This is the lid of a small quadcopter. It ties the pillars together, steadies the uprights and comes off for work on the electronics. Datum: frame centre, y to the rear.

It sits on four 5 mm pillars with M3 screws, at (±14.8, -26.7) and (±11.8, 16.5). Four uprights, 2 mm thick, enter it from below with tabs 3.8 mm long along y and 1.9 mm high, at (±10.6, -28.7) and (±5.85, 25.4).

A 14 mm camera lens on the centre line tilts up through its level ahead of y = -31. An antenna lead leaves at the rear centre and wants tying down. Stay 4 mm clear of the propeller circles, 38.1 mm in radius, centred at (±53, ±53). It carries no boards or battery, so make it light and cheap. 2,000 a year; the smallest cutter is 1 mm.

With no battery or boards to carry, the lid can be mostly holes. It is 2 mm phenolic laminate, routed, a little thicker than the tabs are high, so they don't stand proud.

At the front, two prongs leave more than 14 mm between them for the lens. An M-shaped bar behind joins the two sides. Round lugs of 2.9 mm radius surround the front pillar screws and stay 5.4 mm outside the propeller circles.

The tab slots are 3.85 mm long, 0.05 mm over the tabs, so the lid lifts off; their corners are relieved for the tabs' square corners. Pillar holes are 3.2 mm.

A central opening, one long window on the +x side and three slanted slots on the other take out weight. The tightest inside corners have a radius of 0.55 mm, just over the cutter's. Two horns at the rear flank the antenna lead, and a 2.2 mm hole at y = 19.1 takes a tie.

CAD program (CadQuery, mm):

```python
"""Top plate."""

import math

import cadquery as cq

PLATE_T = 2  # the thin plates of a kit come from one sheet, and the slots are cut to that sheet as measured
FRONT_POST = (14.8, -26.7)
REAR_POST = (11.8, 16.5)
M2_CLEAR = 2.2
M3_CLEAR = 3.2
TAB_L = 3.8
TAB_PLAY = 0.05  # across every slot, and along those of the top plate, which lifts off
CUTTER_R = 0.55  # the least inside radius, just over a 1 mm cutter's; it blunts the top plate's two slits
RELIEF_SHIFT = 0.35  # of a corner relief's centre from both faces
CAMERA_GAP = 19.2  # the side screws of a 19 mm micro camera draw each plate in by 0.1
CAMERA_TAB = ((CAMERA_GAP + PLATE_T) / 2, -28.7)
REAR_GAP = 9.7
REAR_TAB = ((REAR_GAP + PLATE_T) / 2, 25.4)
NOSE_Y = -34.8
PRONG_X = 13.5
POST_LUG_R = 2.9
LUG_Y = FRONT_POST[1] - POST_LUG_R
PRONG = [(7.7, -37.3, 0.35), (8.6, NOSE_Y, 0.7), (PRONG_X, NOSE_Y, 0.7), (PRONG_X, LUG_Y, 0.7)]
SHOULDER_X, SHOULDER_Y = 8.2, 28.5
SHOULDER = [(SHOULDER_X, 23.7, 2), (SHOULDER_X, SHOULDER_Y, 0.7)]
HORN = [(4.5, 36.1, 0.35), (1.9, 31.6, 3), (3, 23.3, 1.2), (0, 21, 3.4)]
TOP_NOSE = [(0, -19.5, 0.6), (3.3, -14.7, 0.9), (5.9, -18.8, 3)]
TOP_SIDE = [(20.2, LUG_Y, POST_LUG_R), (16.1, -23.4, 6), (12.6, -13, 35), (11.7, 1, 60), (13.8, 12.5, 8), (15.4, 18.3, 2.6), (12, 19.6, 3)]
TOP_HORN_ROOT = [(5.2, SHOULDER_Y, 1.4)]
TOP_OPENING = [(0, -14.2, 0.8), (3.6, -10.7, 0.9), (6.9, -13.4, 3), (13.8, -30, CUTTER_R), (8.7, -9.2, CUTTER_R),
               (7.7, -11, 0.6), (6, -11, 0.6), (2.4, -5.2, 2), (0.65, 9.4, 0.7)]
TOP_WINDOW = [(4.9, 19.1, 0.9), (1.8, 15.7, 1.5), (4.7, -5.1, 0.9), (8, -2.3, 1.5), (8.5, 6, 20), (10.1, 13.4, 1)]
GILLS = [[(-3.65, 21.8, 0.7), (-8.7, 15.9, 1), (-8.9, 11.7, CUTTER_R), (-3.65, 16.9, 0.8)],
         [(-3.65, 15.7, 0.7), (-8.8, 10.7, 0.8), (-8.8, 8, 0.7), (-3.65, 12.2, 0.8)],
         [(-3.65, 11.2, 0.7), (-7.7, 7.6, 0.8), (-7.7, 4.6, 0.6), (-3.65, 8, 0.8)]]
TIE_HOLE_Y = 19.1


def flipped(corners, x=1, y=1):
    """The mirror image of a run of corners, in reverse order; corners on the mirror line are left out."""
    return [(x * a, y * b, r) for a, b, r in reversed(corners) if (a if x < 0 else b) != 0]


def symmetric(half):
    return half + flipped(half, x=-1)


def contour(corners):
    """The closed outline through the corners (x, y, radius), each rounded to its radius."""
    points = [cq.Vector(x, y, 0) for x, y, _ in corners]
    outline = cq.Workplane("XY")
    for i, (_, _, r) in enumerate(corners):
        corner = points[i]
        back = (points[i - 1] - corner).normalized()
        ahead = (points[(i + 1) % len(points)] - corner).normalized()
        half_angle = back.getAngle(ahead) / 2
        setback = r / math.tan(half_angle)
        start = corner + back * setback
        middle = corner + (back + ahead).normalized() * (r / math.sin(half_angle) - r)
        end = corner + ahead * setback
        outline = outline.lineTo(start.x, start.y) if i else outline.moveTo(start.x, start.y)
        outline = outline.threePointArc((middle.x, middle.y), (end.x, end.y))
    return outline.close()


def pair(place):
    return [(-place[0], place[1]), place]


def tab_slot(length):
    """The slot, along y, for a plate's tab, with dog-bone reliefs for the tab's square corners."""
    width = PLATE_T + TAB_PLAY
    return (
        cq.Workplane("XY")
        .rect(width, length)
        .extrude(PLATE_T)
        .rarray(width - 2 * RELIEF_SHIFT, length - 2 * RELIEF_SHIFT, 2, 2)
        .circle(CUTTER_R)
        .extrude(PLATE_T)
    )


plate = contour(symmetric(TOP_NOSE + PRONG + TOP_SIDE + SHOULDER + TOP_HORN_ROOT + HORN)).extrude(PLATE_T)

for window in (symmetric(TOP_OPENING), TOP_WINDOW, *GILLS):
    plate = plate.cut(contour(window).extrude(PLATE_T))

slot = tab_slot(TAB_L + TAB_PLAY)
for x, y in pair(CAMERA_TAB) + pair(REAR_TAB):
    plate = plate.cut(slot.translate((x, y, 0)))

result = (
    plate.faces(">Z")
    .workplane(origin=(0, 0, 0))
    .pushPoints(pair(FRONT_POST) + pair(REAR_POST))
    .hole(M3_CLEAR)
    .pushPoints([(0, TIE_HOLE_Y)])
    .hole(M2_CLEAR)
)
```
